Vessels stand on this pane, light shines up through it, and touch keys work through it. It lies in a cast recess whose floor, measured from the stirring axis, extends 71.6 mm to each side, 82.6 mm to the rear and 134.1 mm to a front edge bowed at 570 mm radius. The recess wall rounds a rod socket at (-61, 72.5) at 8.7 mm radius, and meets the left side and the rear there in 5.1 mm radii; the other corners of the recess have 3.1 mm. The widest area without support is a 118 mm circle about the axis. The worst load is 100 N on a 20 mm patch at its centre, left standing for hours. Drive magnets pull a stir bar from below, so thickness costs grip. Spills, detergent and ethanol are routine; the yearly need is 4,000.

Thickness is the main choice. At 3 mm the patch load gives 6 x (100/4π)(1.22 ln(59/10) + 1) / 9 = 17 MPa. Annealed soda-lime glass should carry no more than 7 or 8 MPa for long, so it would need 5 mm and push the magnets away. Toughened glass is rated at 120 MPa, so 3 mm is ample.

Toughened glass cannot be cut afterwards. The outline is therefore cut and its edges ground first, then the pane is sent out to be toughened to EN 12150-1.

The pane is 0.6 mm smaller than the recess all round, which leaves room for cutting tolerance and a sealant bead. Outer corners have 2.5 mm radii. The rod notch is an arc of 9.3 mm about the socket, because a sharp inner corner would start a crack, and its ends are rounded into the edges at 4.5 mm.

CAD program (CadQuery, mm):

```python
"""Glass top. Cut and ground, then sent out to be toughened to EN 12150.

The stirring axis is at (0, 25); z = 0 is the pane's underside.
"""

from math import sqrt
import cadquery as cq

GLASS_HALF, GLASS_FRONT, GLASS_REAR, GLASS_R = 71, -108.5, 107, 2.5
GLASS_T = 3
BOW_R = 570  # of the front edge
NOTCH_R, NOTCH_BLEND = 9.3, 4.5  # round the rod socket
ROD_AT = (-61, 97.5)

corner = GLASS_FRONT + BOW_R - sqrt(BOW_R**2 - GLASS_HALF**2)
notch_x, notch_y = ROD_AT[0] + NOTCH_R, ROD_AT[1] - NOTCH_R

# Straight sides and rear, bowed front, with the notch for the rod socket
glass = (
    cq.Workplane("XY")
    .moveTo(GLASS_HALF, corner)
    .lineTo(GLASS_HALF, GLASS_REAR)
    .lineTo(notch_x, GLASS_REAR)
    .lineTo(notch_x, notch_y)
    .lineTo(-GLASS_HALF, notch_y)
    .lineTo(-GLASS_HALF, corner)
    .threePointArc((0, GLASS_FRONT), (GLASS_HALF, corner))
    .close()
    .extrude(GLASS_T)
)

# Round corners
glass = glass.edges("|Z").edges("<Y or >X").fillet(GLASS_R)

# Notch: round inside corner, blended into the left side and the rear
glass = (
    glass.edges("|Z")
    .edges(cq.selectors.NearestToPointSelector((notch_x, notch_y, GLASS_T / 2)))
    .fillet(NOTCH_R)
)
glass = (
    glass.edges("|Z")
    .edges(
        cq.selectors.NearestToPointSelector((-GLASS_HALF, notch_y, GLASS_T / 2))
        + cq.selectors.NearestToPointSelector((notch_x, GLASS_REAR, GLASS_T / 2))
    )
    .fillet(NOTCH_BLEND)
)

result = glass
```
